- Upright shaft of a carousel that turns round a fixed column.
- Datum: underside of the lower bearing; heights upward.
- Column: 16 mm, straight through, must not touch.
- Bearings: two 25 x 47 x 12, at 0 to 12 and 32 to 44, inner rings turning and 32 mm across. A spacer between them and an M25 x 1.5 nut, 7 mm high, below clamp both against the shaft.
- Pulley: bore 28, resting at 67.2, with an M4 set screw at 75.7.
- V-ring seal for a 28 mm shaft, at 91 to 97.
- Hub: bore 26, from 98.2 to 116.2, M4 set screw at 111.7, in line with the pulley's.
- Load: 2.7 N m, 40 N of belt pull at the pulley, about 3 kg, 10 turns a minute.
- Saline can reach the upper end.
- 20 a year.

A 16 mm column inside 25 mm bearings leaves little wall, so I start from the bore: 19 mm gives 1.5 mm of air all round. The thinnest wall, at the 22.7 mm thread relief, is then 1.85 mm. No drive torque passes there. At the hub, 2.7 N m causes about 1 MPa.

303 turns best, but its sulphur lets saline pit it, so I take 316; at 20 a year the slower turning costs little. Both journals and the thread are cut in one chucking, so the bearings share an axis. The journals are 25.004 mm, a light press for turning rings.

A 31 mm collar is the largest diameter. The upper bearing stops under it and the pulley on top. Above it the seats step down from 28 to 26 mm, so pulley, seal and hub all slide on from the top, and the pulley passes the hub's seat freely; the seal, about 25 mm inside when free, is stretched over it. Two milled flats, 0.8 mm deep, take the set screws and keep their burrs off the fits. It is 125 mm long.

The model, in FreeCAD:

```python
"""Spindle. z = 0 is its lower end, 8.8 mm below the underside of the lower bearing.

DECK_Z, PLATE_Z, UPPER_Z, SPINDLE_Z, PULLEY_Z and HUB_Z are heights in the machine, where that underside lies at 103.8.
"""

import FreeCAD as App
import Part
from FreeCAD import Vector

BIG_BEARING = (25, 32, 32.5, 47, 12)
JOURNAL_OVER = 0.004
DECK_Z = 188
DECK_T = 3
FLAT_W = 6
STANDOFF_L, PLATE_T = 30, 5
PLATE_Z = DECK_Z - DECK_T - STANDOFF_L - PLATE_T
WAVE_H = 2.2
UPPER_Z = PLATE_Z - WAVE_H - BIG_BEARING[4]
SPINDLE_BORE, SPINDLE_COLLAR, PULLEY_SEAT, HUB_SEAT, FLAT_DEEP = 19, 31, 28, 26, 0.8
SPINDLE_Z = 95
SPINDLE_THREAD = 9
SPINDLE_RELIEF = 3
RELIEF_D = 22.7
PULLEY_Z, PULLEY_W, PULLEY_RECESS, PULLEY_HUB = 164, 12, (122, 7), (44, 7)
HUB_Z = 202
HUB_H = 18
HUB_SCREW_Z = 13.5


def half_section(*points):
    """What is revolved about z: (radius, z) or (radius, z, chamfer) corners."""
    corners = []
    for i, p in enumerate(points):
        here = Vector(p[0], 0, p[1])
        if len(p) > 2:
            for q in (points[i - 1], points[(i + 1) % len(points)]):
                along = Vector(q[0], 0, q[1]) - here
                corners.append(here + along * (p[2] / along.Length))
        else:
            corners.append(here)
    return Part.Face(Part.makePolygon(corners + [corners[0]]))


PULLEY_WEB_Z = PULLEY_Z + PULLEY_RECESS[1]
PULLEY_SCREW_Z = PULLEY_Z + PULLEY_W + PULLEY_HUB[1] / 2
SPINDLE_FLATS = [(PULLEY_SEAT, PULLEY_SCREW_Z - SPINDLE_Z), (HUB_SEAT, HUB_Z + HUB_SCREW_Z - SPINDLE_Z)]

screw, journal, relief, bore = BIG_BEARING[0] / 2, (BIG_BEARING[0] + JOURNAL_OVER) / 2, RELIEF_D / 2, SPINDLE_BORE / 2  # M25 x 1.5, and the journals of two 6005 bearings, 25 k5
collar, pulley, hub, top = (z - SPINDLE_Z for z in (UPPER_Z + BIG_BEARING[4], PULLEY_WEB_Z, HUB_Z, HUB_Z + HUB_H))
profile = half_section((bore, 0), (screw, 0, 1), (screw, SPINDLE_THREAD), (relief, SPINDLE_THREAD), (relief, SPINDLE_THREAD + SPINDLE_RELIEF),
                       (journal, SPINDLE_THREAD + SPINDLE_RELIEF), (journal, collar), (SPINDLE_COLLAR / 2, collar), (SPINDLE_COLLAR / 2, pulley),
                       (PULLEY_SEAT / 2 - 0.01, pulley), (PULLEY_SEAT / 2 - 0.01, hub), (HUB_SEAT / 2 - 0.01, hub), (HUB_SEAT / 2 - 0.01, top, 0.5), (bore, top))
spindle = profile.revolve(Vector(0, 0, 0), Vector(0, 0, 1), 360)
for d, z in SPINDLE_FLATS:
    spindle = spindle.cut(Part.makeBox(2 * FLAT_DEEP, d, FLAT_W, Vector(d / 2 - FLAT_DEEP, -d / 2, z - FLAT_W / 2)))

result = spindle
Part.show(result)
```
